- It ties the rotating bell of a drone's outrunner motor to its bearings.
- Heights from the lower face of the lower bearing, upward.
- Bearings: two 6900 (10 x 22 x 6 mm), at 0 to 6 and 19 to 25 mm.
- A wave washer between the upper bearing and the bell preloads both bearings with 34 N, so their inner rings must be free to move during assembly. Retaining compound then sets under that load, and keeps the rings from creeping on the shaft.
- Bell: a 10.00 mm bore from 25.4 to 32 mm. It must not turn or tilt on the shaft.
- Propeller hub: sits on the bell, with a recess 12.25 mm wide and 2 mm deep over the shaft.
- A 10 x 1 mm circlip (DIN 471) sits under the lower bearing. Nothing may reach below -5 mm.
- Thrust: 111 N upward, at up to 6,198 rpm. The motor's torque goes from the bell straight to the hub.
- Damp air; 18,000 a year.

With no drive torque to carry, the shaft only locates and holds down. Even at the circlip's groove, the thrust and the washer's preload, 145 N over 72 mm², make 2.0 MPa, so the bearings' bore sets the diameter. Stainless 303 turns cleanly from bar and resists damp air.

The journal is 9.98 mm and slides through both inner rings, which lets the washer load them. Above the upper bearing it steps up to 10.03 mm, a 0.03 mm press fit in the bell.

The thrust does not rely on that fit. A head of 12 x 1.5 mm lies on top of the bell, inside the hub's recess, and the circlip catches the lower bearing. Its groove is 9.6 mm in diameter and 1.1 mm wide, with the lower flank at -1 mm, so the 1 mm ring ends level with the bearing's face. The shaft stops at -3 mm, with a chamfer that leads it through the bearings.

CAD program (CadQuery, mm):

```python
"""Shaft. z runs upward, and the lower face of the lower bearing lies at z = 15, so z is 15 mm more than the brief's heights."""

import cadquery as cq

BEARING = (10, 22, 6)
BEARING_Z = (15, 34)
BEARING_TOP = BEARING_Z[1] + BEARING[2]
BELL_TOP = 47
SHAFT_HEAD, SHAFT_END, CIRCLIP_GROOVE, CIRCLIP_T = (12, 1.5), 12, (9.6, 1.1), 1
CIRCLIP_Z = BEARING_Z[0] - CIRCLIP_T  # the groove's lower flank, on which the circlip bears under preload and thrust
JOURNAL_D, PRESS = BEARING[0] - 0.02, 0.05  # it slides through both inner rings, and is that much thicker in the bell
WAVE_GAP = 0.4


def shaft_profile():
    """The shaft's outline as (radius, z), from its lower end; it is PRESS larger inside the bell."""
    r, groove, head = JOURNAL_D / 2, CIRCLIP_GROOVE[0] / 2, SHAFT_HEAD[0] / 2
    return [(r - 0.5, SHAFT_END), (r, SHAFT_END + 0.5), (r, CIRCLIP_Z), (groove, CIRCLIP_Z), (groove, CIRCLIP_Z + CIRCLIP_GROOVE[1]), (r, CIRCLIP_Z + CIRCLIP_GROOVE[1]),
            (r, BEARING_TOP + 0.1), (r + PRESS / 2, BEARING_TOP + WAVE_GAP), (r + PRESS / 2, BELL_TOP), (head, BELL_TOP), (head, BELL_TOP + SHAFT_HEAD[1] - 0.4), (head - 0.4, BELL_TOP + SHAFT_HEAD[1])]


result = (
    cq.Workplane("XZ")
    .polyline([(0, SHAFT_END), *shaft_profile(), (0, BELL_TOP + SHAFT_HEAD[1])])
    .close()
    .revolve(360, (0, 0), (0, 1))
)
```
